- One of two blades on the upper rotor of an indoor flying toy, which has four blades in all and weighs 34 g.
- Seen from above, the rotor turns anticlockwise, at 2,550 rpm in hover and 3,000 at most.
- Each blade lifts about 0.085 N in hover.
- It hangs on an upright 2 mm post, 14.2 mm from the rotor axis, between two plates 1.8 mm apart.
- It must swing freely, 90° each way, so that it folds when it hits a finger or a wall, and must line up again by itself.
- The holder's central block reaches 8.8 mm from the axis.
- The tip must stay within 95 mm of the axis.
- Children will bend it. Indoors, room temperature.
- 400,000 a year.

PP suits a blade that gets bent: it is tough, springs back and is the lightest of the common moulding plastics. At 0.7 mm thick the blade weighs about 0.55 g.

That mass, at about 46 mm and 3,000 rpm, pulls outward with 2.5 N and straightens the blade, so nothing has to clamp it. The root is an eye 1.7 mm thick in the 1.8 mm gap, with a 2.2 mm hole on the 2 mm post. It begins 11.6 mm from the axis, clear of the block.

The tip reaches 85 mm, 10 mm inside the limit. The chord is widest near the root and tapers outward. Pitch falls from about 23° at the widest place to 17° at the tip, because the tip moves faster and meets the air at a flatter angle. The section is a thin curved plate of even thickness, which cools evenly and draws from a simple two-part mould. Its corners are rounded for fingers.

The model, in FreeCAD:

```python
"""Upper rotor blade."""

import math
import FreeCAD as App
import Part
from FreeCAD import Vector

PLAY = 0.2
BLADE_X, BLADE_POST_D = 14.2, 2
BLADE_T, ROOT_R = 0.7, 2.6
BLADE_PLAN = [(BLADE_X, ROOT_R, 0), (17.6, ROOT_R, 1), (19.6, 5.2, 1.5), (81, 4.2, 6), (86, -2.4, 1.5), (29, -11.2, 4), (23.5, -4.6, 7), (18, -ROOT_R, 2), (BLADE_X, -ROOT_R, 0)]
BLADE_ROWS = [(10, 1.25, 0, 0, 1.7), (17.5, 1.25, 0, 0, 1.7), (20.5, 2.7, 0.34, 0.017, BLADE_T), (88, 2.7, 0.32, 0.017, BLADE_T)]
BLADE_CHORD = (-14, 8)


def under_blade(face):
    """All that lies under the blade's cambered back, or under its face."""
    sections = []
    for x, height, slope, camber, thick in BLADE_ROWS:
        a, b, c = [Vector(x, y, height + slope * y - camber * y * y - face * thick * math.hypot(1, slope - 2 * camber * y)) for y in (BLADE_CHORD[0], sum(BLADE_CHORD) / 2, BLADE_CHORD[1])]
        curve = Part.BezierCurve()
        curve.setPoles([a, b * 2 - (a + c) * 0.5, c])
        sides = Part.makePolygon([c, Vector(x, c.y, -16), Vector(x, a.y, -16), a])
        sections.append(Part.Wire([curve.toShape()] + sides.Edges))
    return Part.makeLoft(sections, True, True)


def blade_plan():
    corners = [(Vector(x, y, -10), radius) for x, y, radius in BLADE_PLAN[::-1]]
    start, end = corners[0][0], corners[-1][0]
    edges = []
    last = start
    for i in range(1, len(corners) - 1):
        corner, radius = corners[i]
        back = (corners[i - 1][0] - corner).normalize()
        ahead = (corners[i + 1][0] - corner).normalize()
        half = back.getAngle(ahead) / 2
        reach = radius / math.tan(half)
        arc_start = corner + back * reach
        arc_end = corner + ahead * reach
        arc_mid = corner + (back + ahead).normalize() * (radius / math.sin(half) - radius)
        edges.append(Part.LineSegment(last, arc_start).toShape())
        edges.append(Part.Arc(arc_start, arc_mid, arc_end).toShape())
        last = arc_end
    edges.append(Part.LineSegment(last, end).toShape())
    edges.append(Part.Arc(end, Vector(BLADE_X - ROOT_R, 0, -10), start).toShape())
    plan = Part.Face(Part.Wire(edges)).extrude(Vector(0, 0, 20))
    return plan.cut(Part.makeCylinder((BLADE_POST_D + PLAY) / 2, 20, Vector(BLADE_X, 0, -10)))


def make_upper_blade():
    blade = blade_plan().common(under_blade(face=False))
    return blade.cut(under_blade(face=True))


result = make_upper_blade()
Part.show(result)
```
